Two axles carry each deck of a laboratory scissor jack, and this rail joins them to the plate's left side, seen from the control end, inner face up. Take the centre of the plate's inner face as datum. The axle ends are 4.8 mm in diameter, 9.2 mm above it, and reach 41.5 mm sideways. One turns at 37 mm toward the control end; the other slides from 36.2 mm on the far side, when shut, to 4 mm on the control side, where the rail must stop it. Flat nut faces 36.85 mm out guide the rail sideways. Half of these rails are fixed to their plates after links and axles are together. The plate is 100 mm square, 0.8 mm thick, with 7 mm corners. Shut, the facing plate is 40.4 mm away and carries an equal rail. At the stop each opening takes 350 N lengthwise. Splashes are usual. Yearly need: 60,000.

An angle of 0.8 mm stainless 304 suits the splashes and welds to the plate. It is pierced, notched, bent and parted in a progressive die.

The upright's inner face stands 37.0 mm out, 0.15 mm from the guiding nuts. The foot turns outward because, on the rails fitted last, links and nuts block the inside from a welding electrode. It is 12 mm wide and ends 1 mm inside the plate's edge.

Hole and slot are both 4.9 mm wide, 0.1 mm over the axle. The slot's inner end is the upper stop: 350 N on 4.8 × 0.8 mm is 91 MPa. Its outer end leaves over 1 mm spare, so it never stops the jack from closing. Both openings lie about 5 mm clear of the bend, which keeps them round. At 16 mm high, the upright keeps 4.3 mm of metal beyond the slot and stays clear of the facing rail.

CAD program (FreeCAD, mm):

```python
"""Left rail. The origin lies 37 mm to the left of the middle of the plate's inner face, on the upright's inner face.

The control end is toward -x, the foot points to +y and the upright to +z.
"""

import FreeCAD as App
import Part
from FreeCAD import Vector

NUT_H = 5.2
PLAY = 0.1  # of every pin in its punched hole or slot
GAP = 0.15  # between faces that turn or slide on each other
SHOULDER_Y = 30
LINK_T = 1.5
INNER_Y = SHOULDER_Y + GAP  # inner face of the inner links
AXLE_END_D = 4.8
SHEET = 0.8
RAIL_L, RAIL_H, RAIL_R, BEND_R = 98, 16, 2, 0.8
FOOT_W, FOOT_R = 12, 6
RAIL_Y = INNER_Y + LINK_T + NUT_H + GAP  # inner face of the upright: the inner links' outer nuts guide each deck sideways
PIVOT_X, PIVOT_Z = -37, 10  # fixed axle, from the middle of the plate's outer face
SLOT_W, SLOT_FROM, SLOT_TO = AXLE_END_D + PLAY, -4, 37.5
WELD_FROM, WELD_PITCH, WELD_Y = -45, 43.5, 45
WELD_X = [WELD_FROM + n * WELD_PITCH for n in range(3)]
MARK_D, MARK_DEPTH = 3, 0.15  # left by the electrodes on the outer faces; the sheets are stamped flat and lie flat on each other
hand = 1


def fillet_at(shape, radius, middles):
    """Fillet the edges whose middles are given."""
    edges = [e for e in shape.Edges if any(e.CenterOfMass.distanceToPoint(m) < 1e-4 for m in middles)]
    return shape.makeFillet(radius, edges)


def punch(x):
    """Round punch through the upright."""
    return Part.makeCylinder(SLOT_W / 2, SHEET, Vector(x, 0, PIVOT_Z - SHEET), Vector(0, 1, 0))


profile = [(0, 0), (FOOT_W, 0), (FOOT_W, SHEET), (SHEET, SHEET), (SHEET, RAIL_H), (0, RAIL_H), (0, 0)]
outline = Part.makePolygon([Vector(-RAIL_L / 2, y, z) for y, z in profile])
rail = Part.Face(outline).extrude(Vector(RAIL_L, 0, 0))
rail = fillet_at(rail, BEND_R, [Vector(0, SHEET, SHEET)])
rail = fillet_at(rail, BEND_R + SHEET, [Vector(0, 0, 0)])
rail = fillet_at(rail, RAIL_R, [Vector(x, SHEET / 2, RAIL_H) for x in (-RAIL_L / 2, RAIL_L / 2)])
rail = fillet_at(rail, FOOT_R, [Vector(x, FOOT_W, SHEET / 2) for x in (-RAIL_L / 2, RAIL_L / 2)])

pivot_hole = punch(PIVOT_X)
slot = Part.makeBox(
    SLOT_TO - SLOT_FROM, SHEET, SLOT_W, Vector(SLOT_FROM, 0, PIVOT_Z - SHEET - SLOT_W / 2)
).multiFuse([punch(SLOT_FROM), punch(SLOT_TO)]).removeSplitter()
marks = [
    Part.makeCylinder(MARK_D / 2, MARK_DEPTH, Vector(x, WELD_Y - RAIL_Y, SHEET - MARK_DEPTH))
    for x in WELD_X
]
rail = rail.cut([pivot_hole, slot] + marks).removeSplitter()

result = rail if hand > 0 else rail.mirror(Vector(0, 0, 0), Vector(0, 1, 0))
Part.show(result)
```
